- Anchors one of two leaf chains that lift the inner stage of a forklift mast. 80 a year, for left and right.
- Datum: the chain's line, seen from above.
- Chain anchor: an M16 stud on that line, with a nut above and below, 24 mm across flats.
- Pull: 8.8 kN upward with the truck fully laden.
- Fixed to the upright face of a steel tie, 45.3 mm in front of the line. The tie is 76 mm high.
- As the stage rises, the lug passes a ram sleeve 63.5 mm across, whose axis stands 50 mm outboard of the line.
- It also passes an opening in a shelf, which reaches 22 mm inboard, 20 mm outboard and 25 mm to the rear.
- A failure drops the load.

This lug is a short cantilever: 8.8 kN at 45.3 mm gives 400 N m at the tie. The passing parts limit its width, so thickness has to do the work. With 34 mm of width and 25.4 mm of thickness the root sees 110 MPa, a third of S355's yield. Half the thickness would see 440 MPa and bend.

The width is not centred on the chain. Inboard it reaches 18 mm, outboard only 16, because the ram sleeve comes within 18.25 mm of the chain's line. That leaves just over 2 mm as they pass. To the rear it ends 19 mm behind the line, 6 mm short of the shelf's edge, and its two rear corners are rounded by 8 mm.

The hole is 17.5 mm for the M16 stud, and both nuts seat fully on the plate. The blank is plasma-cut and welded to the tie. Turned over, the same piece serves the other side.

The model, in build123d:

```python
"""Inner chain lug. The chain's line stands at x = 166, y = 167; x runs outboard, y toward the tie, and z = 0 is the middle of the thickness."""

from build123d import *

X = Vector(1, 0, 0)
Z = Vector(0, 0, 1)
FOOTED = (Align.CENTER, Align.CENTER, Align.MIN)
T12 = 12.7
T25 = 25.4
CLEAR = {3: 3.4, 4: 4.5, 5: 5.5, 6: 6.6, 8: 9, 10: 11, 12: 13.5, 16: 17.5}
RAIL_Y = 225
RAM_X = 216
RAM_Y = 167
CHAIN_R = 50


def aim(at, way=Z, across=None):
    """The place whose z axis points along way."""
    way = Vector(way).normalized()
    return Plane(at, x_dir=across or (X if abs(way.X) < 1e-6 else Z), z_dir=way).location


def outline(corners, radius=0, plane=Plane.XY):
    """A polygon with rounded corners; a corner's third number is its own radius."""
    with BuildSketch() as sketch:
        Polygon(*[c[:2] for c in corners], align=None)
        for c in corners:
            if r := c[2] if len(c) > 2 else radius:
                fillet(sketch.vertices().sort_by_distance((*c[:2], 0))[0], r)
    return plane * sketch.sketch


def slab(plane, corners, thick, radius=0, mode=Mode.ADD):
    """A plate that lies centred on the plane."""
    extrude(outline(corners, radius, plane), amount=thick / 2, both=True, mode=mode)


def peg(d, starts, way, length, mode=Mode.ADD):
    with Locations(*[aim(at, way) for at in starts]):
        Cylinder(d / 2, length, align=FOOTED, mode=mode)


def drill(d, starts, way, depth):
    peg(d, starts, way, depth, Mode.SUBTRACT)


def pierce(plane, d, points, reach=60):
    """Holes through a plate."""
    drill(d, [plane.from_local_coords((*p, -reach)) for p in points], plane.z_dir, 2 * reach)


x = RAM_X - CHAIN_R
with BuildPart() as part:
    slab(Plane.XY, [(x - 18, RAM_Y - 19, 8), (x + 16, RAM_Y - 19, 8), (x + 16, RAIL_Y - T12), (x - 18, RAIL_Y - T12)], T25)
    pierce(Plane.XY, CLEAR[16], [(x, RAM_Y)])

result = part.part
```
